Design the latch that holds back a spring-loaded roller in a circuit breaker's drive until a solenoid frees it; the same part serves for tripping and for closing. Take its pivot as datum: a needle bearing of 32 mm outside diameter and 20 mm width turns there on a fixed post, and the roller, 50 mm in diameter and 22 mm wide, stands with its centre 155 mm away and presses straight at the pivot with up to 18.3 kN. For tripping, two solenoids of 400 N and 7 mm stroke start 0.3 mm clear of it and push at right angles to each other, each 75 mm from the pivot (for closing, a hand lever replaces one); a return spring 18 mm across acts 55 mm behind the pivot, against a 10 mm stop pin at 36 mm. When freed, the roller throws the latch aside by up to 16°. On the closing side a 6 mm interlock pin sits in the latch, 115 mm out and 3.5 mm off the roller's line. It must last 10,000 operations from -30 °C, and 600 are made a year.

A small solenoid must release 18.3 kN, so the load may not turn the latch either way. I make the tip an arc of 130 mm radius about the pivot. While the roller lies on the arc, its force passes through the pivot, and the solenoid works only against friction and the return spring.

The tip reaches 10.5 mm past the roller's line, so the roller is free after 4.6°. A 7 mm stroke, less the 0.3 mm gap, gives 5.1° at 75 mm. The corner has a 6 mm radius, over which the roller leaves. Contact pressure there rises to an estimated 2600 MPa for a moment. That calls for case-hardened 16MnCr5, and nose wear still needs an endurance test.

Two tails at right angles give each solenoid or lever its own face. A pocket 2 mm deep keeps the spring in place. The 52 mm hub leaves 10 mm of wall round the pressed-in bearing. I mill the outline from plate, 22 mm thick like the roller. Both latches have the interlock pin's hole, so one pattern does for both.

CAD program (CadQuery, mm):

```python
"""Latch. Its tip is an arc about the pivot, so the load neither draws it in nor throws it out; the roller leaves over a round nose."""

from math import cos, hypot, radians, tan
import cadquery as cq

TIGHT = 0.04
SMALL_NEEDLES = (25, 32, 20)
ROLLER_W = 22
LATCH_L, LATCH_TAIL, LATCH_HALF, LATCH_BITE, LATCH_NOSE, LATCH_SWING = 130, 75, 9, 10.5, 6, 16
LATCH_HUB = 52
LATCH_BLEND = 6
LATCH_SPRING_X = -55
BLOCK_W = 31.75
BLOCK_POCKET = 14
LATCH_POCKET = 2
BLOCK_Y = LATCH_HALF / cos(radians(LATCH_SWING)) + (BLOCK_W / 2 - LATCH_SPRING_X) * tan(radians(LATCH_SWING))
LATCH_SPRING = dict(outer=18, wire=2, coils=7, free=45, fitted=BLOCK_Y - LATCH_HALF + BLOCK_POCKET + LATCH_POCKET)  # 47 to 127 N, shot-peened
INTERLOCK_PIN = (6, 40)
INTERLOCK_AT = (115, -3.5)


def on_hub(edge):
    centre = edge.Center()
    return abs(hypot(centre.x, centre.y) - LATCH_HUB / 2) < 0.01


half, tail = LATCH_HALF, LATCH_TAIL + 12
hub = cq.Workplane("XY").circle(LATCH_HUB / 2).extrude(ROLLER_W)
sweep = cq.Workplane("XY").circle(LATCH_L).extrude(ROLLER_W).rotate((0, 0, 0), (0, 0, 1), 180)

part = (
    cq.Workplane("XY")
    .polyline([(-tail, half), (-tail, -half), (-half, -half), (-half, -tail), (half, -tail), (half, -20), (LATCH_L + 5, -12),
               (LATCH_L + 5, LATCH_BITE), (0, LATCH_BITE), (0, half)])
    .close()
    .extrude(ROLLER_W)
    .edges("|Z and (<X or <Y)")
    .fillet(3)
    .union(hub)
    .edges("|Z")
    .filter(on_hub)
    .fillet(LATCH_BLEND)
    .intersect(sweep)
    .edges("|Z")
    .edges(cq.selectors.NearestToPointSelector((LATCH_L, LATCH_BITE, ROLLER_W / 2)))
    .fillet(LATCH_NOSE)
)

bore = cq.Workplane("XY").circle((SMALL_NEEDLES[1] - TIGHT) / 2).extrude(ROLLER_W)
spring_pocket = (
    cq.Workplane("XZ", origin=(LATCH_SPRING_X, half, ROLLER_W / 2))
    .circle((LATCH_SPRING["outer"] + 1) / 2)
    .extrude(LATCH_POCKET)
)
pin_hole = cq.Workplane("XY").center(*INTERLOCK_AT).circle(INTERLOCK_PIN[0] / 2).extrude(ROLLER_W)

result = part.cut(bore).cut(spring_pocket).cut(pin_hole)
```
